Behind this cover sits the motor of a painting robot's elbow. Use the centre of the housing's machined face as datum.

The face is 316 mm across, with an opening of 272. It has eight M6 threads on a 296 circle, the first at 22.5°. A sponge gasket lies in a rebate between diameters 272 and 286, and is squeezed when the cover meets the metal face.

The motor's end is 80 mm in diameter, centred 80 mm from the datum, and stands 4 mm above the face. The room inside is kept at 50 Pa or more over the booth. The arm moves fast among car bodies, so knocks happen; paint and solvent land on it and are wiped off. 100 a year.

The motor reaches past the face, so a flat lid will not close. I make a dome, sand-cast in A356, which stands a knock better than formed sheet and needs only a simple pattern at this volume.

The flange is 316 mm across and 9 mm thick. It is faced underneath to press evenly on the gasket, and spot-faced to 7.5 mm under the eight screw heads.

The dome's wall is 6 mm. Inside, its foot has a radius of 132 mm, and the motor's end reaches 120, so 12 mm stay free. It rises 75 mm, which leaves 65 mm above the motor. The sides lean in by 10 mm over that height, so the pattern draws easily, and the top edge is rounded to 40 mm, so paint wipes off and nothing catches.

The model, in CadQuery:

```python
"""Elbow cap."""

import math
import cadquery as cq

DRAFT = 1.2
LEAN = math.tan(math.radians(DRAFT))
CLEARANCE = 6.6  # ISO 273, medium
COUNTERBORE = 11.5

COVER_WALL = 6
COVER_FLANGE = 9
COVER_MARGIN = 20  # the flange's width outside the dome
THICKNESS = COVER_FLANGE - 1.5
EDGE = 10  # screw centres from the rim
SCREWS = 8

ELBOW_RIM = 158
ELBOW_CROWN = 128
CROWN_HEIGHT = 75
CROWN_EDGE = 40


def dome(wall=0):
    """A cover's shell from the circle of its foot to its crown; with wall, the room inside."""
    return (
        cq.Workplane("XY")
        .circle(ELBOW_RIM - COVER_MARGIN - wall)
        .workplane(offset=CROWN_HEIGHT - wall)
        .circle(ELBOW_CROWN - wall)
        .loft(ruled=True)
        .faces(">Z")
        .edges()
        .fillet(CROWN_EDGE - wall)
    )


flange = (
    cq.Workplane("XY")
    .circle(ELBOW_RIM)
    .workplane(offset=COVER_FLANGE)
    .circle(ELBOW_RIM - LEAN * COVER_FLANGE)
    .loft(ruled=True)
)

cover = flange.union(dome()).cut(dome(COVER_WALL))

# Clearance holes, and counterbores from the heads' seats
result = (
    cover.copyWorkplane(cq.Workplane("XY", origin=(0, 0, COVER_FLANGE)))
    .polarArray(ELBOW_RIM - EDGE, 180 / SCREWS, 360, SCREWS)
    .cboreHole(CLEARANCE, COUNTERBORE, COVER_FLANGE - THICKNESS)
)
```
